- Turns air pressure of up to 0.7 MPa, on either side, into push and pull on a gripper's rod; stroke 4.77 mm.
- Datum: the cylinder's front wall, with the piston stopped against it. Distances run rearward.
- Cylinder: 40 mm, full size for 13.68 mm. An end cap lies at 16.75 mm, and the piston must stay off it after its stroke.
- Air enters the front through a 1.5 mm drilling centred at 1.15 mm.
- Rod: 12 mm, end face at 2 mm, M6 thread. Flanged screw M6 × 12, head 13.6 × 3.3 mm, on a bonded seal 11 × 1 mm.
- Rings to carry: X-ring of 2.62 mm section, split wear ring 40 × 37 × 3, two magnet halves 36.8 × 31.1 × 1.9 read by switches outside.
- 4,000 a year; greased at assembly.

Everything here is round, so the piston is turned from 6061-T6 bar in two chuckings and anodised. Aluminium keeps the moving mass low and does not shield the magnet.

Length is the scarce size: 16.75 − 4.77 leaves 12 mm. I put the magnet groove underneath the wear ring's groove, so the two share one width, and the whole piston is 10.3 mm long. The X-ring sits at the rear, still within the full-size bore at the end of the stroke. Its groove is 35.3 mm across, which squeezes it by (2.62 − 2.35) / 2.62 = 10 per cent.

A hub 20 mm wide and 0.9 mm high is the stop. It holds the piston's edge off the wall, so air from the front drilling can reach the face around the hub.

The rod centres in a 2 mm deep socket. A 28 mm pocket behind takes the screw's head and saves weight; a shallow 11.5 mm seat centres the bonded seal.

The model, in build123d:

```python
"""Piston. Its hub carries the rod and stops against the cylinder's front wall. Origin: the rear face; z runs forward, to that wall."""

from build123d import *

LEAD = 0.3  # small lead-in
ROD_HOLE = 12  # H8, of the socket that centres the rod
BORE = 40  # H8, Ra 0.4
TURNED_CORNER = 0.4
PISTON_D = 39.6
PISTON_LAND = 0.9  # on each side of the wear ring
PISTON_HUB_D, PISTON_HUB_H = 20, 0.9
X_GROOVE_Z, X_GROOVE_W, X_GROOVE_D = 1.4, 3.1, 35.3  # squeezes the ring by 10 per cent
BAND_GROOVE_W = 3.1
BAND_GROOVE_D = 37
BAND_Z = X_GROOVE_Z + X_GROOVE_W + PISTON_LAND + BAND_GROOVE_W / 2
PISTON_H = BAND_Z + BAND_GROOVE_W / 2 + PISTON_LAND
PISTON_L = PISTON_H + PISTON_HUB_H
MAGNET_GROOVE_D, MAGNET_GROOVE_W = 31, 2
PILOT_DEPTH = 2
BOLT_HOLE = 6.2
BOLT_POCKET_D, BOLT_POCKET_Z = 28, 3.8  # lightens the piston and takes the screw's head
BOLT_SEAT_D, BOLT_SEAT_Z = 11.5, 4.4  # centres the bonded seal
UP = (Align.CENTER, Align.CENTER, Align.MIN)
DOWN = (Align.CENTER, Align.CENTER, Align.MAX)


def circles(part, d, z):
    """The round edges of diameter d about the part's axis at height z."""
    return [e for e in part.edges().filter_by(GeomType.CIRCLE) if abs(2 * e.radius - d) < 1e-3 and (e.arc_center - Vector(0, 0, z)).length < 1e-3]


def ring_groove(outer, inner, z, width):
    """An outside groove from z up, as a solid."""
    with BuildPart(mode=Mode.PRIVATE) as groove:
        with BuildSketch(Plane.XY.offset(z)):
            Circle(outer / 2)
            Circle(inner / 2, mode=Mode.SUBTRACT)
        extrude(amount=width)
    return groove.part


with BuildPart() as piston:
    Cylinder(PISTON_D / 2, PISTON_H, align=UP)
    Cylinder(PISTON_HUB_D / 2, PISTON_L, align=UP)
    Cylinder(BOLT_POCKET_D / 2, BOLT_POCKET_Z, align=UP, mode=Mode.SUBTRACT)
    fillet(circles(piston, PISTON_HUB_D, PISTON_H) + circles(piston, BOLT_POCKET_D, BOLT_POCKET_Z), TURNED_CORNER)
    add(ring_groove(BORE, X_GROOVE_D, X_GROOVE_Z, X_GROOVE_W), mode=Mode.SUBTRACT)
    add(ring_groove(BORE, BAND_GROOVE_D, BAND_Z - BAND_GROOVE_W / 2, BAND_GROOVE_W), mode=Mode.SUBTRACT)
    add(ring_groove(BORE, MAGNET_GROOVE_D, BAND_Z - MAGNET_GROOVE_W / 2, MAGNET_GROOVE_W), mode=Mode.SUBTRACT)
    Cylinder(BOLT_HOLE / 2, PISTON_L, align=UP, mode=Mode.SUBTRACT)
    Cylinder(BOLT_SEAT_D / 2, BOLT_SEAT_Z, align=UP, mode=Mode.SUBTRACT)
    with Locations((0, 0, PISTON_L)):
        Cylinder(ROD_HOLE / 2, PILOT_DEPTH, align=DOWN, mode=Mode.SUBTRACT)
    for d, z in ((PISTON_D, 0), (PISTON_D, PISTON_H), (ROD_HOLE, PISTON_L), (BOLT_POCKET_D, 0), (BOLT_SEAT_D, BOLT_POCKET_Z)):
        chamfer(circles(piston, d, z), LEAD)

result = piston.part
```
